- Needed: 1,000 a year, for a surgical drill attachment that is autoclaved at 134 °C.
- Job: holds a spindle bearing in its housing and carries the shaft seal in front of it.
- Datum: the bearing's front face; lengths run forward.
- Bearing: outer ring 16 mm outside. Its shield begins inside 13.4 mm and must not be touched.
- Housing: M17 x 0.75 internal thread from 2 to 5.5 mm, with a relief of 17.2 mm diameter behind it from 0.5 to 2 mm, and a 16 mm bore behind that.
- Seal: 10 x 14 x 3 mm, on a 10 mm shaft turning at 1,350 rpm.
- A chuck turns in front, its rear face at 5.8 mm.
- Load: 100 N forward from the bearing. It is tightened to 3 Nm from the front and must come out for service.

Only 5.8 mm lies between bearing and chuck, so clamping, sealing and tightening share one ring 5.5 mm long. That leaves 0.3 mm to the turning chuck.

The rear face bears on the outer ring between 14.4 and 15.8 mm, clear of the shield. The seal's pocket is 3.2 mm deep, so the seal sits against its front wall and stays 0.2 mm off the bearing. The front opening is 10.4 mm, 0.2 mm clear of the shaft all round.

A hexagon standing proud would foul the chuck. Instead, four holes of 1.5 mm, 1.5 mm deep, take a pin spanner. They leave 0.8 mm of metal over the pocket.

A 100 N pull is little for 3.5 mm of M17 thread, so 303 stainless steel is enough, and it turns well. Nose, thread and seal seat are cut in one chucking, which keeps them true to each other.

The model, in OpenSCAD:

```openscad
// Retainer.

$fn = 96;

EDGE = 0.2;  // broken edges
LEAD_IN = 0.5;  // chamfers that start a thread or a seat
SEAL_D = 14;
RETAINER_D = 17;
RETAINER_L = 5.5;
RETAINER_THREAD_L = 3.5;
RETAINER_NOSE_D = 15.8;
RETAINER_BORE = 10.4;
SEAL_POCKET = 3.2;
SPANNER_HOLES = 4;
SPANNER_D = 1.5;
SPANNER_DEPTH = 1.5;
SPANNER_CIRCLE = 13.3;

eps = 0.01;

// A closed half section from [diameter, z] corners.
module half_section(points) {
    polygon([for (p = points) [p[0] / 2, p[1]]]);
}

thread_z = RETAINER_L - RETAINER_THREAD_L;

module retainer() {
    difference() {
        rotate_extrude()
            half_section([
                [SEAL_D + 2 * EDGE, 0],
                [RETAINER_NOSE_D, 0],
                [RETAINER_NOSE_D, thread_z - LEAD_IN],
                [RETAINER_D, thread_z],
                [RETAINER_D, RETAINER_L - EDGE],
                [RETAINER_D - 2 * EDGE, RETAINER_L],
                [RETAINER_BORE, RETAINER_L],
                [RETAINER_BORE, SEAL_POCKET],
                [SEAL_D, SEAL_POCKET],
                [SEAL_D, LEAD_IN]
            ]);

        for (i = [0 : SPANNER_HOLES - 1])
            rotate([0, 0, i * 360 / SPANNER_HOLES])
                translate([SPANNER_CIRCLE / 2, 0, RETAINER_L - SPANNER_DEPTH])
                    cylinder(d = SPANNER_D, h = SPANNER_DEPTH + eps);
    }
}

retainer();
```
